- Reduction gear for a toy's gearbox. The same piece serves in three places in a row, each slowing the drive 3:1.
- Datum: its input side's outer face; distances run along its axis.
- Input: a 10-tooth pinion, module 0.5, 20°, shift +0.3, centres 10 mm away, covering at least −1 to 2.5 mm.
- Output: a 30-tooth gear, shift −0.3, centres 10 mm away, at 3 to 5 mm in the first two places; 9.95 mm away, at 2.5 to 6.5 mm, in the third.
- It turns on a fixed steel pin, 1.5 mm in diameter. Housing bosses, 3.5 mm across, stand at −0.2 and 6.7 mm.
- At most 4,000 rpm in the first place and 1.2 mN m in the third, or 6.5 mN m when a wheel is held on battery. Greased, dry.
- 300,000 a year.

Each place needs 3:1 both in and out, so the piece joins a 30-tooth wheel to a 10-tooth pinion. The pinion's teeth are shifted by +0.3 for a thicker root and the wheel's by −0.3, which keeps the 10 mm centres.

The wheel is 2 mm wide. The next wheel starts at 3 mm, or at 2.5 mm in the third place, so the two pass with 1 mm or 0.5 mm between them. The pinion runs on to 6.5 mm because the third place has a 4 mm wide mate. That length is spare in the other two, but one mould then makes all three.

The highest tooth force is 6.5 / 2.5 = 2.6 N, which acetal carries over the 4 mm of tooth in mesh there. It also runs directly on the steel pin, with 0.1 mm of play in a 1.6 mm bore. Three pin gates on the wheel's web fill it evenly and keep it round.

The part in CadQuery (millimetres):

```python
"""Double gear."""

from math import acos, cos, degrees, pi, radians, sin, tan
import cadquery as cq

SLIP = 0.1
LEAD = 0.3


def toward(point, distance, angle):
    return point[0] + distance * cos(radians(angle)), point[1] + distance * sin(radians(angle))


MODULE = 0.5
PINION = 10
WHEEL = 30
SHIFT = 0.3
FACE = 2
PINION_FACE = 4.5
STUB = 0.9
GEAR_PIN_D = 1.5


def gear_outline(module, teeth, shift, addendum=STUB):
    """Involute teeth of 20 degrees, with a tooth on +x."""
    pressure, pitch_r = radians(20), module * teeth / 2
    base_r, root_r, tip_r = pitch_r * cos(pressure), pitch_r + module * (shift - 1.25), pitch_r + module * (shift + addendum)
    thickness = module * (pi / 2 + 2 * shift * tan(pressure) - 0.09)

    def half(r):
        roll = acos(min(base_r / r, 1))
        return degrees(thickness / (2 * pitch_r) + tan(pressure) - pressure - tan(roll) + roll)

    start_r = max(base_r, root_r + 0.1 * module)
    radii = (start_r, (start_r + tip_r) / 2, tip_r)
    outline = cq.Workplane("XY").moveTo(*toward((0, 0), root_r, -half(start_r)))
    for k in range(teeth):
        at, after = k * 360 / teeth, (k + 1) * 360 / teeth
        rising, falling = ([toward((0, 0), r, at + side * half(r)) for r in radii] for side in (-1, 1))
        outline = (
            outline.lineTo(*rising[0])
            .threePointArc(rising[1], rising[2])
            .lineTo(*falling[2])
            .threePointArc(falling[1], falling[0])
            .lineTo(*toward((0, 0), root_r, at + half(start_r)))
        )
        if k < teeth - 1:
            outline = outline.lineTo(*toward((0, 0), root_r, after - half(start_r)))
    return outline.close()


wheel, pinion = gear_outline(MODULE, WHEEL, -SHIFT, 1), gear_outline(MODULE, PINION, SHIFT)
result = (
    wheel.extrude(FACE)
    .union(pinion.extrude(FACE + PINION_FACE))
    .faces("<Z")
    .workplane(origin=(0, 0, 0))
    .cskHole(GEAR_PIN_D + SLIP, GEAR_PIN_D + SLIP + 2 * LEAD, 90)
)
```
